- Takes the end of a control-cable sheath and passes its whole thrust to a load cell.
- Datum: top face of the cell; z up the wire.
- Load cell: 12 mm across, with a 3 mm hole.
- It works inside a barrel with a 12 mm bore and 15 mm outside diameter, which ends at z = 8.5. The barrel wall has one 4 mm round window at z = 4.8.
- Sheath ferrule: 6 mm across, 12.5 mm long, with a groove of 4.8 mm root, 3.2 mm wide, centred 2.8 mm above its end.
- A 1.5 mm wire runs through the middle.
- Thrust: 380 N, at every step. The sheath must not pull out when the wire is slack, nor the seat leave the barrel.
- Nothing may stand out beyond 8 mm radius.
- 120 a year.

No thrust may leak into the barrel, so the seat has to slide. It is 11.9 mm in a 12 mm bore and rests only on the cell. Brass slides well on the aluminium or steel round it, and turns quickly from bar.

The ferrule stands in a 6.1 mm socket, 8 mm deep. Below it, 2 mm of floor with a 2.5 mm wire hole carries 380 N on about 18 mm², allowing for a 0.3 mm chamfer on the ferrule, or 21 MPa.

One M3 set screw does two jobs. Its hole is 4.8 mm up, level with both groove and window. The tip enters the ferrule's groove; the outer end of a 5 mm long screw stands in the barrel's window, at 7.4 mm radius. With 0.5 mm free round it, the screw keeps the seat in without carrying thrust. Both ends have small chamfers, so the seat drops in easily.

The model, in build123d:

```python
"""Sheath seat. Slides in the barrel, so that the sheath's whole thrust goes through the load cell."""

from build123d import *

LEAD_IN = 0.3
CELL_D = 12
SEAT_D, SEAT_LENGTH = CELL_D - 0.1, 10
FERRULE_D = 6
FERRULE_SUNK = 8
WIRE_HOLE = 2.5
FERRULE_SOCKET = FERRULE_D + 0.1
FERRULE_GROOVE, SET_SCREW = (4.8, 3.2, 2.8), (3, 5)  # root, width and height of the groove in which a set screw holds it
LOW = (Align.CENTER, Align.CENTER, Align.MIN)
HIGH = (Align.CENTER, Align.CENTER, Align.MAX)


def facing(origin, z_dir, x_dir=None):
    return (Plane(origin, x_dir, z_dir) if x_dir else Plane(origin, z_dir=z_dir)).location


def ferrule_socket(top, way):
    """A socket with its lead-in, down from the height top; the set screw comes from the side way."""
    with Locations((0, 0, top)):
        CounterBoreHole(WIRE_HOLE / 2, FERRULE_SOCKET / 2, FERRULE_SUNK)
        Cone(FERRULE_SOCKET / 2, FERRULE_SOCKET / 2 + LEAD_IN, LEAD_IN, align=HIGH, mode=Mode.SUBTRACT)
    with Locations(facing((0, 0, top - FERRULE_SUNK + FERRULE_GROOVE[2]), (way, 0, 0))):
        Cylinder(SET_SCREW[0] / 2, CELL_D, align=LOW, mode=Mode.SUBTRACT)  # M3


with BuildPart() as seat:
    Cylinder(SEAT_D / 2, SEAT_LENGTH, align=LOW)
    chamfer(seat.edges().filter_by(GeomType.CIRCLE), LEAD_IN)
    ferrule_socket(SEAT_LENGTH, -1)

result = seat.part
```
